An ornamental air hose links a toy astronaut's backpack to its hip, in a free curve on the left side that children will tug at with up to 70 N. With x rearward, y to the robot's right and z up from the floor, it leaves the pack sideways at x 44.3, y −31.9, z 65.3, through a 2 mm wall with a 4.3 mm round hole that is split in half by the pack's seam. It enters the torso at x 23.3, y −34.2, z 53.6, square to a face that looks 50° outward from straight back, through an unsplit 3.4 × 4.2 mm hole in a wall of about 3 mm that can be reached from inside; 100,000 a year are needed.

One end can be laid in and the other must be drawn through, so the two ends differ. The hose is solid TPE of about Shore 70 A, 5.3 mm across, injection moulded in its curve so that it keeps its line.

At the pack a 4.2 mm neck carries a head of 7.4 mm, which the closing halves trap.

At the torso the neck is 3.3 × 4.1 mm, to suit the hole and stop the hose from turning. Behind it sits a square-shouldered head of 5.8 mm with a 4 mm long cone. A tail, 3 mm across and 7 mm long, goes through first and gives fingers or pliers a hold to draw the head in.

A 70 N pull puts 70 / 13.2 = 5.3 MPa on the square neck. Common TPE of this hardness breaks at about 5 to 10 MPa, and at 5.3 MPa it stretches to more than twice its length, so the neck has little reserve or none, and as it thins it helps the head to slip through. The round neck at the pack, at 70 / 13.9 = 5.0 MPa, is hardly better off. Whether both necks and the soft shoulder hold must be tested in the chosen grade.

The part in build123d (millimetres):

```python
"""Left hose."""

import functools
import math
from build123d import *

PLAY = 0.1  # round spigots and trapped pieces
SOCKET_AT = (22.8, 33.6, 53.6)
SOCKET_HEADING = 50
SOCKET_PROUD = 0.8
PACK_SEAM = 44.3
FLANGE_Z = 65.3
FLANGE_FACE = 31.9
HOSE_D = 5.3
HOSE_NECK, HOSE_HEAD, HOSE_GRIP = 4.2, (7.4, 1.9), 2  # at the backpack: neck, head, and the wall between head and hose
HOSE_SQUARE, HOSE_CATCH = (3.3, 4.1), 3.15  # at the torso: the neck's height, width and length
HOSE_BARB, HOSE_TAIL = (5.8, 0.8, 4), (3, 7)  # in TPE of Shore 70 A: diameter, land and cone of the head behind it, and the tail that draws it in
HOSE_LEADS, HOSE_SAG = (6, 6.3), (49.5, 39, 55)  # control points of its curve: how far the first stands straight out from each end, and the x, y, z of the one that pulls its middle


def along(angle):
    return Vector(math.cos(math.radians(angle)), math.sin(math.radians(angle)))


def rim(corners, grow=0.0):
    """A closed outline through corners (u, v, radius), counter-clockwise, grown all round by grow."""
    points, bends, edges = [Vector(u, v) for u, v, _ in corners], [], []
    for k, (_, _, r) in enumerate(corners):
        a, b = (points[k] - points[k - 1]).normalized(), (points[(k + 1) % len(points)] - points[k]).normalized()
        turn = math.atan2(a.cross(b).Z, a.dot(b))
        out = Vector(a.Y + b.Y, -a.X - b.X).normalized()
        tip, r = points[k] + out * (grow / math.cos(turn / 2)), r and max(r + math.copysign(1, turn) * grow, 0.2)
        reach = r * abs(math.tan(turn / 2))
        bends.append((tip - a * reach, tip - out * math.copysign(r / math.cos(turn / 2) - r, turn), tip + b * reach, r))
    for k, (start, middle, end, r) in enumerate(bends):
        if (start - bends[k - 1][2]).length > 1e-6:
            edges.append(Edge.make_line(bends[k - 1][2], start))
        if r:
            edges.append(Edge.make_three_point_arc(start, middle, end))
    return Wire(edges)


def oblong(u0, u1, v0, v1, r=0.0):
    return [(u0, v0, r), (u1, v0, r), (u1, v1, r), (u0, v1, r)]


def centred(u, v, wide, high, r=0.0):
    return oblong(u - wide / 2, u + wide / 2, v - high / 2, v + high / 2, r)


def slab(corners, plane, a, b, grow=0.0, draft=0.0):
    """An outline drawn out from a to b along the plane's normal; draft is what it grows by for each millimetre."""
    if not draft:
        return Solid.extrude(plane.offset(a) * Face(rim(corners, grow)), plane.z_dir * (b - a))
    return Solid.make_loft([plane.offset(a) * rim(corners, grow), plane.offset(b) * rim(corners, grow + draft * abs(b - a))], ruled=True)


def turned(corners, plane=Plane.XY):
    """A section (r, z, radius) turned about the plane's normal."""
    return plane * Solid.revolve(Plane.XZ * Face(rim(corners)), 360, Axis.Z)


Y = Vector(0, 1, 0)
Z = Vector(0, 0, 1)


def socket_frame(side):
    """Where a hose enters the torso: z points out."""
    x, y, z = SOCKET_AT
    out = along(side * SOCKET_HEADING)
    return Plane(Vector(x, side * y, z) + out * SOCKET_PROUD, x_dir=-Z, z_dir=out)


def hose_path():
    start, end = Vector(PACK_SEAM, FLANGE_FACE, FLANGE_Z), socket_frame(1)
    return Edge.make_bezier(start, start + Y * HOSE_LEADS[0], Vector(HOSE_SAG), end.origin + end.z_dir * HOSE_LEADS[1], end.origin)


@functools.cache
def make_right_hose():
    """Solid and soft, with a square-shouldered head behind each wall. The backpack's halves close round one; the other is drawn into the open rear shell by its tail."""
    path, r, (head_d, head_t), (barb_d, land, cone), (tail_d, tail_l) = hose_path(), HOSE_NECK / 2, HOSE_HEAD, HOSE_BARB, HOSE_TAIL
    grip, tail = HOSE_GRIP + PLAY, HOSE_CATCH + land + cone
    head = [(0, -0.5, 0), (r, -0.5, 0), (r, grip, 0), (head_d / 2, grip, 0), (head_d / 2, grip + head_t, 0.5), (0, grip + head_t, 0)]
    barb = [(0, HOSE_CATCH, 0), (barb_d / 2, HOSE_CATCH, 0), (barb_d / 2, HOSE_CATCH + land, 0.5), (tail_d / 2, tail, 2), (tail_d / 2, tail + tail_l, 0.8), (0, tail + tail_l, 0)]
    with BuildPart() as hose:
        sweep(Face(Wire.make_circle(HOSE_D / 2, Plane(path @ 0, x_dir=-Z, z_dir=Y))), path)
        add(slab(centred(0, 0, *HOSE_SQUARE, 0.6), socket_frame(1), 0.3, -HOSE_CATCH - 0.3))
        add([turned(head, Plane(path @ 0, x_dir=-Z, z_dir=-Y)), turned(barb, Plane(path @ 1, x_dir=-Z, z_dir=-socket_frame(1).z_dir))])
    return hose.part


result = mirror(make_right_hose(), Plane.XZ)
```
